We need the lengthwise member of a small towing vehicle's chassis. It takes the pull from the hitch to two cross walls, and a 64 kg battery drawer slides along its top at z = 128.

Heights z are from the floor; y runs aft from a line 60 mm behind the drive axle. The floor plate is 6 thick with its top at z = 50, and it has slots 30.25 long at y = 75 and 280. The cross walls are 4 thick, with rear faces at y = -126 and 135. Each is slotted on the centre line from its foot up to z = 85, and has a 4 mm flange 36 deep toward the front, top at z = 128. The rear wall's front face is at y = 326. The hitch pad, 12 thick with its top at z = 128, starts at y = 205.

Motors end 16 to either side of the centre, and a pivot's screw head ends at y = -180. Proof pull: 2 kN aft, at z = 158. 120 a year, indoors.

The part has to fill a narrow gap between two motors, so it is a flat plate on edge: 4 mm S235, laser cut and welded, which leaves 14 mm to each motor.

It crosses the walls by half-laps. Slots 4.25 wide run from the top down to z = 85 and meet the walls' own slots there. The weakest section is then 35 × 4 = 140 mm², and 2 kN gives 14 MPa of direct tension. The bending from the pull's height goes into the floor and cross walls, to which the plate is welded.

Two tabs 30 wide enter the floor's slots and stop 1 mm short of its underside, which leaves room for a plug weld. The top edge lies at z = 128 for the drawer and dips to 118 under each wall's flange. From y = 205 a step 12 deep takes the hitch pad, so that pad and sliding edge are level. The front end slopes down and stops at y = -168, clear of the pivot's screw. Three 36 mm holes pierce the web.

CAD program (build123d, mm):

```python
"""Spine. Carries the pull from the hitch to both bulkheads; the battery tray slides on its top edge."""

from math import cos, radians, tan
from build123d import *

PLATE_T = 12
TAB, TAB_PLAY = 30, 0.25  # welded plates find their places by tabs in slots
BASE_Z = 44
BASE_T = 6
BASE_REAR = 330
DECK = BASE_Z + BASE_T
RIB_T = 4
BULKHEAD_Y = (-126, 135)
BULKHEAD_FLANGE = 36
LAP_Z = 85
TAB_FOOT = BASE_Z + 1
SPINE_TABS = (75, 280)
HITCH_Z = 128
HITCH_PAD = (250, 100)
HITCH_PAD_Y = 255
BED_Z = HITCH_Z
SUB = Mode.SUBTRACT


def outline(corners, inset=0):
    """A face through corners (u, v) or (u, v, radius), anticlockwise; inset moves its edge inward."""
    points, bends = [Vector(c[0], c[1]) for c in corners], []
    for k, corner in enumerate(corners):
        a, b = (points[k] - points[k - 1]).normalized(), (points[(k + 1) % len(points)] - points[k]).normalized()
        hand, half = (1 if a.cross(b).Z > 0 else -1), radians(a.get_angle(b)) / 2
        inward = Vector(-a.Y - b.Y, a.X + b.X).normalized()
        tip = points[k] + inward * (inset / cos(half))
        r = corner[2] - hand * inset if len(corner) > 2 else 0
        bends.append((tip - a * r * tan(half), tip + inward * hand * r * (1 / cos(half) - 1), tip + b * r * tan(half)))
    edges = []
    for before, bend in zip([bends[-1], *bends], bends):
        if (bend[0] - before[2]).length > 1e-6:
            edges.append(Edge.make_line(before[2], bend[0]))
        if (bend[0] - bend[2]).length > 1e-6:
            edges.append(Edge.make_three_point_arc(*bend))
    return Face(Wire(edges))


def plate(corners, t, plane=Plane.XY, mode=Mode.ADD):
    """Extrudes an outline from a plane."""
    extrude(plane * outline(corners), amount=t, dir=plane.z_dir, mode=mode)


def rounds(points, d, z0, z1, plane=Plane.XY, mode=Mode.ADD):
    """Round bosses at points of a plane, from z0 to z1."""
    with BuildSketch(plane.offset(z0)) as circles:
        with Locations(*points):
            Circle(d / 2)
    extrude(circles.sketch, amount=z1 - z0, dir=plane.z_dir, mode=mode)


def holes(points, d, z0, z1, plane=Plane.XY):
    rounds(points, d, z0, z1, plane, SUB)


def block(w, h, z0, z1, at=(0, 0), r=0, plane=Plane.XY, mode=Mode.ADD):
    """A block w by h about a point of a plane, from z0 to z1, with corners of radius r."""
    corners = [(at[0] + i * w / 2, at[1] + j * h / 2, r) for i, j in ((-1, -1), (1, -1), (1, 1), (-1, 1))]
    plate(corners, z1 - z0, plane.offset(z0), mode)


def tab(middle):
    """The corners of a tab under a rib, which is plug welded in its slot."""
    return [(middle - TAB / 2, DECK), (middle - TAB / 2, TAB_FOOT), (middle + TAB / 2, TAB_FOOT), (middle + TAB / 2, DECK)]


low, pad, wall, (front, rear) = BED_Z - 2 * RIB_T - 2, HITCH_PAD_Y - HITCH_PAD[1] / 2, BASE_REAR - RIB_T, BULKHEAD_Y
with BuildPart() as spine:
    plate([
        (-168, DECK), *(corner for y in SPINE_TABS for corner in tab(y)), (wall, DECK), (wall, HITCH_Z - PLATE_T), (pad, HITCH_Z - PLATE_T), (pad, BED_Z),
        (rear + 16, BED_Z, 5), (rear + 6, low, 5), (rear - BULKHEAD_FLANGE - 4, low, 5), (rear - BULKHEAD_FLANGE - 14, BED_Z, 5),
        (front + 16, BED_Z, 5), (front + 6, low, 5), (-140, low, 10), (-168, DECK + 20, 10),
    ], RIB_T, Plane.YZ.offset(-RIB_T / 2))
    for y in BULKHEAD_Y:
        block(RIB_T + TAB_PLAY, BED_Z - LAP_Z, -RIB_T, RIB_T, (y - RIB_T / 2, (BED_Z + LAP_Z) / 2), plane=Plane.YZ, mode=SUB)
    holes([(y, 86) for y in (-70, -10, 50)], 36, -RIB_T, RIB_T, Plane.YZ)

result = spine.part
```
